Four of these carry a quadcopter's circuit boards, so 8,000 are needed a year. Take the top of a steel M3 nut as datum. An M3 screw stands 5 mm out of it, and the part is screwed onto that by hand to 0.3 N m. Around the screw lies a 1 mm plastic sheet with a 4.4 mm hole, which must be held down by a silicone ring of 4 mm bore and 1.8 mm cord, squeezed by 15 to 20%. A second ring of the same size is carried higher up. Two boards with M3 holes are stacked on top and need 10 mm of stud. Their seat must be at least 7 mm above the nut, and at the same height on all four.

A solid stop on the nut puts all four seats at one height, so the post has a spigot that passes through ring and sheet to the steel. It is 4.2 mm across and 2.5 long, which leaves 1.5 mm for the ring, a squeeze of 17%. A taper down to 3.9 mm lets the 4 mm ring start easily.

Tightening gives about 0.3 / (0.2 x 0.003) = 500 N on an end face of 3.4 mm², or 150 MPa. 7075-T6 yields at about 500 MPa, which leaves room for a heavy hand.

Above the spigot are two 6.2 mm flanges, each 2 mm thick, with a 1.8 mm groove between them for the second ring. The seat is then at 8.3 mm. Shallow straight knurling gives the fingers a grip. The thread below is 6.5 mm deep, so the screw never bottoms. All of it is round and turns from bar, then is anodised. The post is rigid and does not damp vibration.

The part in CadQuery (millimetres):

```python
"""Stack post."""

import math
import cadquery as cq

INSULATOR_THICK = 1
M3 = 3
M3_PITCH = 0.5
M3_CORE = M3 - M3_PITCH
M3_MOUTH = 3.3  # countersink of a tapped hole
DRILL_POINT = 118
DRILL_TIP = M3_CORE / 2 / math.tan(math.radians(DRILL_POINT / 2))
TIP_CHAMFER = 0.35
RING_CORD = 1.8
RING_GAP = 1.5  # between insulator and flange: the lower ring is squeezed 17% and holds the insulator down
POST_D = 6.2
POST_FLANGE = 2
POST_GROOVE = RING_CORD
POST_NECK_D = 4.2  # of neck and spigot
POST_SPIGOT = INSULATOR_THICK + RING_GAP
SPIGOT_LEAD = 0.5  # a taper that ends smaller than the ring's bore
POST_BODY = POST_SPIGOT + 2 * POST_FLANGE + POST_GROOVE
GROOVE_MIDDLE = POST_SPIGOT + POST_FLANGE + POST_GROOVE / 2
POST_STUD = 10
POST_CHAMFER = 0.15
POST_THREAD, POST_DRILL = 6.5, 7.3  # depths
KNURL_TEETH, KNURL_GROOVE, KNURL_DEPTH = 24, 0.5, 0.1  # straight knurl, DIN 82 RAA 0.8


def tapped_hole(thread, drill):
    """Blind M3 hole that runs up from the origin."""
    return (
        cq.Workplane("XZ")
        .polyline([
            (0, 0), (M3_MOUTH / 2, 0), (M3 / 2, (M3_MOUTH - M3) / 2), (M3 / 2, thread),
            (M3_CORE / 2, thread), (M3_CORE / 2, drill), (0, drill + DRILL_TIP),
        ])
        .close()
        .revolve(360, (0, 0, 0), (0, 1, 0))
    )


neck, rim, stud = POST_NECK_D / 2, POST_D / 2, M3 / 2
groove_floor, groove_roof = GROOVE_MIDDLE - POST_GROOVE / 2, GROOVE_MIDDLE + POST_GROOVE / 2
top = POST_BODY + POST_STUD
post = (
    cq.Workplane("XZ")
    .polyline([
        (0, 0), (neck - POST_CHAMFER, 0), (neck, SPIGOT_LEAD), (neck, POST_SPIGOT),
        (rim, POST_SPIGOT), (rim, groove_floor), (neck, groove_floor), (neck, groove_roof), (rim, groove_roof),
        (rim, POST_BODY - POST_CHAMFER), (rim - POST_CHAMFER, POST_BODY),
        (stud, POST_BODY), (stud, top - TIP_CHAMFER), (stud - TIP_CHAMFER, top), (0, top),
    ])
    .close()
    .revolve(360, (0, 0, 0), (0, 1, 0))
    .cut(tapped_hole(POST_THREAD, POST_DRILL))
)

groove = (
    cq.Workplane("XY")
    .polyline([(-KNURL_DEPTH, 0), (0, -KNURL_GROOVE / 2), (0, KNURL_GROOVE / 2)])
    .close()
    .extrude(top)
    .val()
)
knurl = cq.Workplane("XY").polarArray(rim, 0, 360, KNURL_TEETH).eachpoint(lambda loc: groove.moved(loc))

result = post.cut(knurl)
```
